An upright thruster in an underwater vehicle pushes up or down with 170 N and has to hang from the underside of a 20 mm plastic deck. Its saddle ends in a flat vertical face 86 mm from the thruster's axis, with two M6 screws in line, 17 and 49 mm below the deck. The deck has solid plastic from that face to 74 mm farther out, where an opening begins, and bolts may pass through it. The bracket works in sea water; 20 are made a year.

The job is a right angle between a horizontal plate and a vertical face, so one piece of 316 sheet with a single square bend does it. It is laser-cut flat, with the three holes farthest from the bend. The other three, one in the leg and two in the foot, have their edges only 4.7 and 7.7 mm from the bend, less than two sheet thicknesses, which would pull them oval, so they are drilled after bending.

The thrust acts 86 mm from the leg and bends the foot most at its first row of screws, 20 mm out from the face: 170 × 106 = 18 N m. There the 64 mm width loses two 6.6 mm holes, which leaves a modulus of 135 mm³ in 4 mm sheet and gives 133 MPa. The steel stands about 205 MPa. Sheet of 3 mm would see 236 MPa.

The foot is 64 mm long and ends 10 mm short of the opening. Four M6 bolts, 34 mm apart one way and 40 mm the other, spread the pull on the soft deck. The leg is 60 mm long, holds both saddle screws and tapers to 28 mm at its tip. The inside bend radius is 5 mm.

The part in build123d (millimetres):

```python
"""Thruster bracket, drawn upside down: z runs down from the deck's underside, x outward from the saddle's face."""

import functools
from collections import namedtuple
from build123d import *

X = Vector(1, 0, 0)
Z = Vector(0, 0, 1)


def R(radius):
    """Third entry of a corner: rounded."""
    return fillet, radius


def both_sides(corners):
    """The corners, followed by their mirror image in x = 0."""
    return [*corners, *((-x, *rest) for x, *rest in corners[::-1])]


CLEARANCE = {3: 3.4, 4: 4.5, 5: 5.5, 6: 6.6, 8: 9}
Drilling = namedtuple("Drilling", "at along d depth tap pitch tap_depth head_d head_depth countersink", defaults=[0] * 6)


def plain(at, along, d, depth, countersink=0):
    return Drilling(Vector(at), Vector(along), d, depth, countersink=countersink)


def passing(at, along, m, depth):
    return plain(at, along, CLEARANCE[m], depth)


SHEET, BEND_R = 4, 5
DECK_Z = 415
LIFT_THRUSTER_Z = 572
SADDLE_AT = 190
SADDLE_BOLTS = (-16, 16)
BRACKET_WIDTH, BRACKET_FOOT, BRACKET_LEG, BRACKET_BOLTS = 64, 64, 60, [(x, y) for x in (20, 54) for y in (-20, 20)]
BRACKET_LEG_HOLES = [passing((SHEET, 0, DECK_Z - LIFT_THRUSTER_Z + SADDLE_AT + z), -X, 6, SHEET) for z in SADDLE_BOLTS]
BRACKET_HOLES = [passing((x, y, SHEET), -Z, 6, SHEET) for x, y in BRACKET_BOLTS] + BRACKET_LEG_HOLES


def facing(at, z_dir, x_dir=None):
    return Plane(at, x_dir=x_dir, z_dir=z_dir).location


def outline(corners, plane=Plane.XY, inset=0):
    """A sketch through the corners, each rounded or chamfered as its third entry says."""
    with BuildSketch() as sketch:
        with BuildLine():
            Polyline(*(corner[:2] for corner in corners), close=True)
        make_face()
        for u, v, (treat, size) in (corner for corner in corners if len(corner) == 3):
            treat(sketch.vertices().sort_by_distance((u, v, 0))[0], size)
        if inset:
            offset(amount=-inset)
    face = sketch.face()
    return plane * (face if face.normal_at().Z > 0 else -face)


@functools.cache
def drill_body(d, depth, tap, pitch, tap_depth, head_d, head_depth, countersink):
    top = [(d / 2, 0)]
    if tap:
        top = [(tap / 2, 0), (tap / 2, tap_depth), (d / 2, tap_depth)]
    if head_d:
        top = [(head_d / 2, 0), (head_d / 2, head_depth), (d / 2, head_depth)]
    if countersink:
        top = [(countersink / 2, 0), (d / 2, (countersink - d) / 2)]
    return Solid.revolve(outline([(0, 0), *top, (d / 2, depth), (0, depth + 0.3 * d)], Plane.XZ), 360, Axis.Z)


def drill(holes):
    add([facing(hole.at, hole.along) * drill_body(*hole[2:]) for hole in holes], mode=Mode.SUBTRACT)


BEND_REACH = BEND_R + SHEET


def bent_foot(start, end, foot):
    """A square bend with its heel on the y axis from start to end, and its foot along +x."""
    knee = [(0, 0, R(BEND_REACH)), (BEND_REACH + 1, 0), (BEND_REACH + 1, SHEET), (SHEET, SHEET, R(BEND_R)), (SHEET, BEND_REACH + 1), (0, BEND_REACH + 1)]
    extrude(outline(knee, Plane.XZ.offset(-end)), end - start)
    extrude(outline([(BEND_REACH, start), *foot, (BEND_REACH, end)]), SHEET)


def bent_angle(width, foot, leg):
    """Sheet with one square bend: the foot along +x, the leg along +z."""
    bent_foot(-width / 2, width / 2, foot)
    extrude(outline([(width / 2, BEND_REACH), *leg, (-width / 2, BEND_REACH)], Plane.YZ), SHEET)


half = BRACKET_WIDTH / 2
with BuildPart() as bracket:
    bent_angle(BRACKET_WIDTH, [(BRACKET_FOOT, -half, R(6)), (BRACKET_FOOT, half, R(6))], both_sides([(half, 24, R(6)), (14, BRACKET_LEG, R(6))]))
    drill(BRACKET_HOLES)

result = bracket.part
```
